A toy boxing robot needs the rear half of the skirt round its hips, to keep fingers out of the waist drive; 200,000 a year. Measured from the waist axis and the underside of the hip plate, the plate is 22 mm wide and 1.8 thick and ends 7.4 behind the axis, with two 2.8 mm round lobes on that edge, centred 2.8 either side and 7.6 back; the front half meets this one in the plane of the axis and has a 1.1 mm hole in the middle, 2.7 below the datum; and thighs 5.5 wide hang 8 either side, reaching 7.1 back. The trunk's floor turns 31° each way at 9.8 up, its posts sweep 9.6 from the axis down to 3.5 up, a back pack with a flat front 13.7 behind the axis turns with it from 2.3 up, and the knees begin 6 below.

The turning pack sets the outline. I put the widest line, a crease, 1.9 mm up, just below the pack, and bevel the rear corners. A corner 10.8 aside and 9 back then comes no nearer than about 0.4 mm to the pack's face at 31°. The top edge stops 0.25 mm under the trunk's floor.

It's an ABS half shell with 1.1 mm walls, open above and below, so it moulds with a straight pull to the rear. For this, the upper step of each side plate's badge has its lower front corner at the seam. With the corner 0.6 mm behind the seam, the step's lower edge would drop 0.5 mm on the way to it, which is a 0.25 mm undercut in a mould parted at the seam. I ask the front half's designer to bring that edge down by the same 0.5 mm at the seam, so that the two halves of the badge meet. One 1 mm rib in the middle fits between the plate's two lobes, and its slot takes the plate's edge with 0.02 mm above and below, which stops the skirt from tilting. A single 1.4 mm screw then closes it. Its boss is 4.9 mm across, meets the front half at the seam, and leaves 1.2 mm of plastic under the head. Inside, the lower corners are relieved to the thighs' outline.

The part in CadQuery (millimetres):

```python
"""Skirt back. The underside of the hip plate (HIP_FLOOR), the brief's datum, is at z = 36.3; y runs to the rear from the waist axis."""

import math
import cadquery as cq

WALL, RIB, DRAFT, SLIGHT = 1.1, 1.0, 1.0, 0.7
SLIP = 0.06
CLEAR = 1.6
WELL = 2.9
SKIRT_TOP, SKIRT_CREASE = 45.85, 38.2
SKIRT_SIDE = ((10.8, 0, SKIRT_TOP), (13.2, 0, SKIRT_CREASE), (12.3, 0, 34.6))
SKIRT_REAR = [((3.3, 10.8, SKIRT_CREASE), (10.8, 9.0, SKIRT_CREASE), (3.3, 10.4, SKIRT_TOP)), ((3.3, 10.8, SKIRT_CREASE), (10.8, 9.0, SKIRT_CREASE), (3.3, 9.7, 32.4)),
              ((10.8, 9.0, SKIRT_CREASE), (12.9, 7.0, SKIRT_CREASE), (10.4, 7.2, SKIRT_TOP)),
              (*SKIRT_SIDE[:2], (12.9, 7.0, SKIRT_CREASE)), (*SKIRT_SIDE[1:], (12.9, 7.0, SKIRT_CREASE))]
SKIRT_HEM = ((3.4, 0, 32.4), (12.3, 0, 34.8), (3.4, 5, 32.4))
TASSET, TASSET_Y = [(11.3, SKIRT_TOP), (13.9, 37.8), (12.9, 33.3)], 6.6  # the side plates: x, z
TASSET_BADGES = [(0.35, [(-2.6, 44.6), (-2.2, 39.8), (0, 38.2), (3.6, 38.2), (3.8, 44.6)]),
                 (0.6, [(-1.2, 44.4), (-0.9, 40.6), (0, 39.4), (2.4, 39.4), (2.6, 44.4)])]  # two steps: height, outline; their lower front corners lie at the seam, clear of the pull
SEAT_PLATE = [((0, 12, SKIRT_CREASE), (3.1, 12, SKIRT_CREASE), (0, 11.2, SKIRT_TOP)), ((0, 12, SKIRT_CREASE), (3.1, 12, SKIRT_CREASE), (0, 11, 31)),
              ((3.2, 12, 38), (3.2, 12, 44), (3.8, 9, 38)), ((0, 11, 31), (3, 11, 31), (0, 8, 30.9))]
SEAT_BACK, SKIRT_SCREW_Z = 8.3, 33.6
HIP_FLOOR = (36.3, 38.1)
HIP_Y = 7.4
THIGH = (7.1, 2.75)  # back, half width
HIP_HALF = 11.0
LEVER_X = 8.0
SIDES = (1, -1)


def tan(a):
    return math.tan(math.radians(a))


def block(xs, ys, zs):
    size = [high - low for low, high in (xs, ys, zs)]
    return cq.Workplane("XY").box(*size, centered=False).translate((xs[0], ys[0], zs[0]))


def around(middle, size):
    return middle - size / 2, middle + size / 2


def flared(d, start, end, draft):
    """A round boss or hole on the screw's axis, of diameter d at its start; it widens toward its end."""
    long = end - start
    return cq.Solid.makeCone(d / 2, d / 2 + long * tan(draft), long, cq.Vector(0, start, SKIRT_SCREW_Z), cq.Vector(0, 1, 0))


def faceted(facets, inside, stock, wall=0.0):
    """What is left of the stock behind the facets and their mirror images; with a wall, the room inside."""
    for facet in facets:
        a, b, c = map(cq.Vector, facet)
        normal = (b - a).cross(c - a).normalized()
        normal = normal * math.copysign(1, normal.dot(a - cq.Vector(inside)))
        origin = a - normal * wall
        for side in SIDES if abs(normal.x) > 1e-6 else (1,):
            plane = cq.Plane((side * origin.x, origin.y, origin.z), normal=(side * normal.x, normal.y, normal.z))
            stock = stock.cut(cq.Workplane(plane).rect(200, 200).extrude(100))
    return stock


def skirt_body(wall=0.0):
    """The back half of the skirt as a solid; with a wall, the room inside, open above and below."""
    past = 1 if wall else 0

    def stock(low, high, far=20, near=-past):
        return block((-20, 20), (near, far), (low - 2 * past, high + 2 * past))

    plates = [((x0, 0, z0), (x1, 0, z1), (x0 - 0.25, TASSET_Y, z0)) for (x0, z0), (x1, z1) in zip(TASSET, TASSET[1:])]
    body = (
        faceted(SKIRT_REAR, (0, 1, 39), stock(30, SKIRT_TOP), wall)
        .intersect(faceted([SKIRT_HEM], (0, 0, 39), stock(SKIRT_HEM[0][2], 50), -2 * past))
        .union(faceted(plates, (0, 1, 39), stock(TASSET[-1][1], SKIRT_TOP, TASSET_Y - wall), wall))
        .union(faceted(SEAT_PLATE, (0, 10, 39), stock(20, SKIRT_TOP, 20, SEAT_BACK - 2 * past), wall))
    )
    if not wall:
        for proud, outline in TASSET_BADGES:
            badge = cq.Workplane("YZ").polyline(outline).close().extrude(20, both=True)
            body = body.union(faceted(plates[:1], (0, 1, 39), stock(30, 50), -proud).intersect(badge))
    return body


# fork that takes the hip frame's floor
rib_start, rib_end = HIP_Y - 1.1, 16
rib_spread = 2 * (rib_end - rib_start) * tan(DRAFT / 2)
rib = (
    cq.Workplane("XZ", origin=(0, rib_end, sum(HIP_FLOOR) / 2))
    .rect(RIB + rib_spread, HIP_FLOOR[1] - HIP_FLOOR[0] + 3.2 + rib_spread)
    .extrude(rib_end - rib_start, taper=DRAFT / 2)
)
room = skirt_body(WALL).cut(flared(WELL + 2, 0, 16, SLIGHT)).cut(rib)

skirt = (
    skirt_body()
    .cut(room)
    .union(flared(WELL + 2, 0, 9, SLIGHT))
    .cut(block(around(0, 2 * HIP_HALF + SLIP), (-1, HIP_Y + 0.02), (HIP_FLOOR[0] - 0.02, HIP_FLOOR[1] + 0.02)))
)
for hand in SIDES:  # clears the thighs
    skirt = skirt.cut(block(around(hand * LEVER_X, 2 * THIGH[1]), (0, THIGH[0]), (TASSET[-1][1] - 1, HIP_FLOOR[0])))
skirt = skirt.cut(cq.Workplane("XZ", origin=(0, -1, SKIRT_SCREW_Z)).circle(CLEAR / 2).extrude(-3))
skirt = skirt.cut(flared(WELL, 1.2, 14, DRAFT / 2))

result = skirt
```
